- Job: tie the two deck rails of a small load-carrying vehicle together and hold up the deck sheet between them.
- Rails: steel, 40 mm square, running fore and aft. Their inner faces are 450 mm apart and their tops 397 mm above the ground.
- Places: centred 826 and 955 mm behind the vehicle's nose.
- The forward one also carries the rear edge of a removable hatch, which ends at 822 mm. The fixed deck sheet begins at 823 mm. Both lie directly on it, level with the rails.
- Worst load: the whole deck load, 2,000 N, in the middle of one member.
- The finished frame is coated as a whole.
- 200 a year.

With 2,000 N in the middle of a 450 mm span, the bending moment is 2,000 x 450 / 4 = 225 N m. A flat bar 40 x 15 mm would see 150 MPa. Square tube 40 x 40 x 3 mm in S235 sees about 53 MPa, and its top comes level with the rails without packing.

- It is sawn square to 450 mm and welded between the rails.
- The 40 mm width, less a 6 mm rounded corner on each side, gives the hatch a flat ledge of 10 mm and the deck sheet 17 mm on the same tube.
- One 5 mm hole in the middle of a wall lets hot gas out while the second end is welded shut. It faces down, on the stretched side; the 53 MPa already allows for the metal it removes. Even three times that at the hole's edge stays under the steel's 235 MPa.

CAD program (CadQuery, mm):

```python
"""Cross member, along x from the middle of one end. Drawn upside down: the vent in its +z wall faces the ground once fitted."""

import cadquery as cq

TUBE, TUBE_WALL, TUBE_R, TUBE_VENT, RAIL_X = 40, 3, 6, 5, 245
length = 2 * RAIL_X - TUBE
d = TUBE_VENT

bore = (
    cq.Workplane("YZ")
    .rect(TUBE - 2 * TUBE_WALL, TUBE - 2 * TUBE_WALL)
    .extrude(length)
    .edges("|X")
    .fillet(TUBE_R - TUBE_WALL)
)
vent = cq.Workplane("XY").moveTo(length / 2, 0).circle(d / 2).extrude(TUBE)

tube = (
    cq.Workplane("YZ")
    .rect(TUBE, TUBE)
    .extrude(length)
    .edges("|X")
    .fillet(TUBE_R)
    .cut(bore)
    .cut(vent)
)

result = tube
```
